Inside a robot's head, one part holds the display in its seat and carries two circuit boards behind it. Datum: the display's centre, seen from behind, with x to the right and y up.

- Display: 142 × 84 × 5 mm. Its back lies level with the mounting posts, and foam in front pushes it backward.
- Posts: M3 threads at (±78, ±30) mm, screwed from behind.
- Display driver board: holes on 58 × 49 mm, centred on the datum.
- Connector board: holes on 26 × 68 mm, centred at (−55, 0).
- Both boards stand 8 mm behind the display's back and take M3 screws.
- The display's flat cable comes through near x = 50 mm.
- The boards are changed from behind, with no access to the front. 12 a year.

The posts and the display's back share one plane, so a flat plate does both jobs: screwed to the posts, it presses the display against its foam. I use 2 mm aluminium 5052, laser-cut and tumbled so that no burr touches the display.

At 168 × 88 mm it covers the whole display and leaves about 4 mm of metal outside the screw holes. Those are 3.8 mm, which lets the plate find printed posts that are slightly out of place.

Nobody can hold a nut on the display side, so the boards stand on clinched M3 standoffs. Their eight holes are drilled to 4.2 mm, because clinching needs a truer hole than the laser leaves. A 10 × 34 mm upright slot at x = 50 passes the flat cable, clear of the driver board's screws at x = 29.

The model, in FreeCAD:

```python
"""Optics carrier."""

import FreeCAD as App
import Part
from FreeCAD import Vector

SIDES = (1, -1)
CLEAR = {3: 3.4, 4: 4.5, 5: 5.5}
CARRIER_T = 2
CARRIER_SCREWS, DRIVER_PITCH = [(x * 78, y * 30) for x in SIDES for y in SIDES], (58, 49)
HEAD_BOARD_AT = (-55, 0)
HEAD_BOARD_PITCH = (26, 68)


def grid(pitch, centre=(0, 0)):
    """The corners of a square or oblong hole pattern."""
    wide, high = pitch if isinstance(pitch, tuple) else (pitch, pitch)
    return [(centre[0] + x * wide / 2, centre[1] + y * high / 2) for x in SIDES for y in SIDES]


def drilled(point, d):
    """The room of a hole through the carrier."""
    return Part.makeCylinder(d / 2, CARRIER_T + 2, Vector(*point, -1))


def slot(centre, length, width):
    """The room of an upright slot through the carrier; length is overall."""
    x, y = centre
    r = width / 2
    h = length / 2 - r
    a, b = Vector(x - r, y - h, -1), Vector(x - r, y + h, -1)
    c, d = Vector(x + r, y + h, -1), Vector(x + r, y - h, -1)
    edges = [
        Part.LineSegment(a, b).toShape(),
        Part.Arc(b, Vector(x, y + h + r, -1), c).toShape(),
        Part.LineSegment(c, d).toShape(),
        Part.Arc(d, Vector(x, y - h - r, -1), a).toShape(),
    ]
    return Part.Face(Part.Wire(edges)).extrude(Vector(0, 0, CARRIER_T + 2))


def carrier_blank():
    plate = Part.makeBox(168, 88, CARRIER_T, Vector(-84, -44, 0))
    corners = [e for e in plate.Edges if e.BoundBox.ZLength > CARRIER_T / 2]
    plate = plate.makeFillet(6, corners)
    rooms = [drilled(p, CLEAR[3] + 0.4) for p in CARRIER_SCREWS]
    rooms.append(slot((50, 0), 34, 10))
    return plate.cut(rooms)


CARRIER_STANDOFFS = grid(DRIVER_PITCH) + grid(HEAD_BOARD_PITCH, HEAD_BOARD_AT)
CARRIER_HOLES = [drilled(p, 4.2) for p in CARRIER_STANDOFFS]

result = carrier_blank().cut(CARRIER_HOLES)
Part.show(result)
```
